Design the driven wheel of a small classroom robot. Positions are along the axle from the tyre's middle plane, outward positive.

The shaft is 3 mm thick with a flat, 2.5 mm across it. The flat runs from -6.3 to the shaft's end at 2.2. The gearbox face is at -7.2, and its holder reaches out to -5.6 but leaves a hole of 8 mm radius round the shaft.

The rubber tyre is 8 mm wide, with a 59.7 mm bore as moulded and a groove inside it, 2.4 mm wide and 0.8 mm deep. It should sit stretched by about 1.5 %.

Users push the wheel on and pull it off by hand, with no screw or tool. It carries up to 4 N and 0.18 N m at stall, sometimes a little more when forced by hand. We need 40,000 a year, from a mould without side cores.

Holding by hand force alone settles the hub. A tight bore all the way along would be hard to push on and would vary with the moulding. I make the D-shaped bore 0.04 mm larger than the shaft and put two small crush ribs in its outer 4 mm, opposite the flat. They press the shaft against the flat that drives. The push-off force is to be tested.

The hub is 6.6 mm across and reaches to -6.9. Its chamfer meets the shoulder of the shaft's flat, which stops the wheel 0.3 mm clear of the gearbox.

The rim is 60.6 mm across, which stretches the tyre by 1.5 %. A ridge 0.8 mm high lies in the tyre's groove and keeps it from walking off. Five slotted spokes and a cored back keep nearly all walls near 2 mm, so the ABS cools evenly. The exception is beside the two 3 mm holes through the wheel's middle, 12.7 mm apart: only about 0.6 mm is left there to the nearest gap between the spokes, and the first mouldings must show that it fills. The mould parts on the ridge, where the tyre hides the gate.

The part in build123d (millimetres):

```python
"""Wheel."""

import math
from functools import cache
from build123d import *

DRAFT = 1.0
CRUSH_POINT = 1.2
RIM_R, RIM_W, RIM_WALL, WHEEL_WALL = 30.3, 7.0, 1.7, 2.0
RIDGE_H, RIDGE_W = 0.8, 2.4  # keeps the tyre on the rim
SPOKES, SPOKE_ROOT_W, SPOKE_TIP_W = 5, 8.6, 6.0
SPOKE_SLOT_W, SPOKE_SLOT = 2.7, (11.5, 25.8)
HUB_FACE, HUB_FLAT_R, SPOKE_TIP_FACE = 2.0, 10.0, 0.6
SPOKE_EDGE_R, SPOKE_BLEND_R, SPOKE_SWEEP, HUB_BLEND_R = 0.5, 3.0, 1.4, 20.0
HUB_D, HUB_END, HUB_MARK = 6.6, -6.9, (0.6, 0.4)
HUB_HOLE_D, HUB_HOLE_PITCH = 3.0, 12.7
HUB_PLAY, HUB_RIB_PRESS, HUB_RIB_W, HUB_RIB_L, HUB_RIB_ANGLES = 0.04, 0.06, 0.3, 4.0, (210, 330)  # play and press on the diameter
SHAFT_D = 3.0
SHAFT_FLAT = 1.0
LEAD_IN = 0.3


def drafted(sketch, z0, z1, angle=DRAFT):
    """The sketch extruded from height z0 to z1; its walls lean in by the angle on the way, or out if that is negative."""
    way = math.copysign(1, z1 - z0)
    neutral = Plane((0, 0, z0), z_dir=(0, 0, way))
    solids = []
    for face in sketch.faces():
        solid = Solid.extrude(face.moved(Location((0, 0, z0))), (0, 0, z1 - z0))
        walls = [f for f in solid.faces() if abs(f.normal_at().Z) < 0.5]
        solids.append(solid.draft(walls, neutral, angle) if angle else solid)
    return Part(solids)


def rectangle(x0, x1, y0, y1, radius=0.0):
    with BuildSketch() as sketch:
        with Locations(((x0 + x1) / 2, (y0 + y1) / 2)):
            if radius:
                RectangleRounded(abs(x1 - x0), abs(y1 - y0), radius)
            else:
                Rectangle(abs(x1 - x0), abs(y1 - y0))
    return sketch.sketch


def disc(radius, *places):
    with BuildSketch() as sketch:
        with Locations(*(places or [(0, 0)])):
            Circle(radius)
    return sketch.sketch


def outline(points):
    """A polygon that faces up, whichever way its points run."""
    area = sum(a[0] * b[1] - a[1] * b[0] for a, b in zip(points, points[1:] + points[:1]))
    with BuildSketch() as sketch:
        Polygon(*(points if area > 0 else points[::-1]), align=None)
    return sketch.sketch


def lead_in(diameter, place, z, way, size=LEAD_IN):
    """The chamfer at the mouth of a bore that runs from height z up (1) or down (-1)."""
    mouth = Plane((*place, z), z_dir=(0, 0, way))
    return Solid.make_cone(diameter / 2 + size, diameter / 2 - size, 2 * size, mouth)


def turned(part, angles, y=0.0):
    return [Location((0, y, 0), (0, 0, angle)) * part for angle in angles]


def d_section(diameter, flat):
    with BuildSketch() as sketch:
        Circle(diameter / 2)
        add(rectangle(-diameter, diameter, flat, diameter), mode=Mode.SUBTRACT)
    return sketch.sketch


def wheel_coring():
    """The hub and the tips of the spokes are hollow from the back."""
    with BuildSketch() as star:
        Circle(HUB_D / 2 + 2.3)
        with PolarLocations(0, SPOKES, 90):
            Rectangle(SPOKE_SLOT[0] - 1.6, 3.4, align=(Align.MIN, Align.CENTER))
    with BuildSketch() as tips:
        with PolarLocations(RIM_R - RIM_WALL - SPOKE_SLOT_W, SPOKES, 90):
            SlotOverall(2 * SPOKE_SLOT_W, SPOKE_SLOT_W - 0.2)
    return [drafted(star.sketch, -RIM_W / 2, HUB_FACE - WHEEL_WALL), drafted(tips.sketch, -RIM_W / 2, SPOKE_TIP_FACE - WHEEL_WALL)]


@cache
def make_wheel():
    back, inner = -RIM_W / 2, RIM_R - RIM_WALL
    with BuildSketch() as windows:
        Circle(inner + 0.1)
        with PolarLocations(0, SPOKES, 90):
            Polygon((0, -SPOKE_ROOT_W / 2), (RIM_R, -SPOKE_TIP_W / 2), (RIM_R, SPOKE_TIP_W / 2), (0, SPOKE_ROOT_W / 2), align=None, mode=Mode.SUBTRACT)
        fillet(windows.vertices(), 0.9)
        with PolarLocations(sum(SPOKE_SLOT) / 2, SPOKES, 90):
            SlotOverall(SPOKE_SLOT[1] - SPOKE_SLOT[0], SPOKE_SLOT_W)
    with BuildPart() as wheel:
        # Dished spokes with rounded edges, which sweep up into the rim
        with BuildSketch(Plane.XZ) as dish:
            shoulder, knee, outer = (HUB_FLAT_R, HUB_FACE), (inner - 1, SPOKE_TIP_FACE), RIM_R - 0.2
            add(outline([(0, back), (0, HUB_FACE), shoulder, knee, (outer, SPOKE_TIP_FACE + SPOKE_SWEEP), (outer, back)]))
            for corner, radius in ((shoulder, HUB_BLEND_R), (knee, SPOKE_BLEND_R)):
                fillet(dish.vertices().sort_by_distance((*corner, 0))[0], radius)
        revolve(axis=Axis.Z)
        add(drafted(windows.sketch, back, RIM_W / 2, -DRAFT), mode=Mode.SUBTRACT)
        fillet([e for e in wheel.edges(Select.NEW) if e.bounding_box().min.Z > 0], SPOKE_EDGE_R)
        with BuildSketch(Plane.XZ):
            ridge = [(RIM_R - 0.06, RIM_W / 2), (RIM_R, RIDGE_W / 2 + 0.3), (RIM_R + RIDGE_H, RIDGE_W / 2)]
            add(outline([(inner + 0.05, back), (inner + 0.15, RIM_W / 2), *ridge, *[(r, -z) for r, z in reversed(ridge)]]))
        revolve(axis=Axis.Z)
        add(wheel_coring(), mode=Mode.SUBTRACT)
        add(drafted(disc(HUB_D / 2), HUB_FACE - WHEEL_WALL, HUB_END))
        with BuildSketch(Plane.XY.offset(back)):
            with GridLocations(HUB_HOLE_PITCH, 0, 2, 1):
                Circle(HUB_HOLE_D / 2)
        extrude(amount=RIM_W, mode=Mode.SUBTRACT)
        # Sliding bore for the 3 mm D-shaft; two crush ribs at its outer end press the shaft against the flat that drives
        with BuildSketch(Plane.XY.offset(HUB_END)):
            add(d_section(SHAFT_D + HUB_PLAY, SHAFT_FLAT))
        extrude(amount=HUB_FACE - HUB_END, mode=Mode.SUBTRACT)
        with BuildPart(mode=Mode.PRIVATE) as rib:
            crest, wall, start = (SHAFT_D - HUB_RIB_PRESS) / 2, SHAFT_D / 2 + HUB_PLAY, HUB_FACE - HUB_RIB_L
            with BuildSketch(Plane.XZ):
                add(outline([(wall, start), (wall, HUB_FACE), (crest, HUB_FACE), (crest, start + CRUSH_POINT)]))
            revolve(axis=Axis.Z)
            add(drafted(rectangle(0, SHAFT_D, -HUB_RIB_W / 2, HUB_RIB_W / 2), start, HUB_FACE, 0), mode=Mode.INTERSECT)
        add(turned(rib.part, HUB_RIB_ANGLES))
        add(lead_in(SHAFT_D, (0, 0), HUB_END, 1, 2 * LEAD_IN), mode=Mode.SUBTRACT)
        # Groove that marks the side opposite the flat
        add(drafted(rectangle(-HUB_MARK[0] / 2, HUB_MARK[0] / 2, -HUB_FLAT_R, 0), HUB_FACE - HUB_MARK[1], HUB_FACE, 0), mode=Mode.SUBTRACT)
    return wheel.part


result = make_wheel()
```
